A load rack stands on two feet of steel box tube, 30 mm wide, 40 mm high and 2 mm thick. M8 screws run down through each foot and clamp it to the cart's deck. Without help the tube's thin walls would cave in under the screws, and the joint would work loose. This part prevents that.

- It stands upright in the foot at each screw, level with the tube's top and bottom faces, which are 40 mm apart.
- An aluminium channel, 2 mm thick, lies on top of it, and a 2 mm aluminium sheet below.
- The screw is M8, tightened to 10 N m, about 6.2 kN of clamping force.
- The foot may be drilled to suit, up to 20 mm.
- It must stay in the foot when the rack is lifted off.
- Damp surroundings; the rack is painted.
- 600 a year.

The sleeve is a strut round a screw. Steel of the tube's own grade can be welded in, which keeps it in place when the rack comes off.

It is cut from thick-walled tube and faced to 40 mm in a lathe, since its length decides whether the clamping force runs through it or through the foot's walls. A 9 mm bore is the normal clearance for M8. With 2.5 mm of wall the outside is 14 mm, and the ring's area 90 mm². The screw's 6.2 kN then makes 69 MPa, under a third of the steel's yield.

Both ends have a 1.5 mm chamfer outside. The weld fills that groove and is dressed flush. That restores the end face, which the chamfer alone would cut to 31 mm², and lets the channel above and the sheet below seat flat. Paint follows with the whole foot.

The model, in CadQuery:

```python
"""Foot sleeve."""

import cadquery as cq

CLEAR = {3: 3.4, 4: 4.5, 5: 5.5, 6: 6.6, 8: 9, 10: 11}  # ISO 273 clearance holes
CRUSH_WALL = 2.5
WELD_CHAMFER = 1.5
FOOT_H = 40


def crush_sleeve(screw, length):
    return (
        cq.Workplane("XY")
        .circle(CLEAR[screw] / 2 + CRUSH_WALL)
        .extrude(length)
        .faces("<Z or >Z")
        .edges()
        .chamfer(WELD_CHAMFER)
        .faces(">Z")
        .workplane()
        .hole(CLEAR[screw])
    )


def make_foot_sleeve():
    return crush_sleeve(8, FOOT_H)


result = make_foot_sleeve()
```
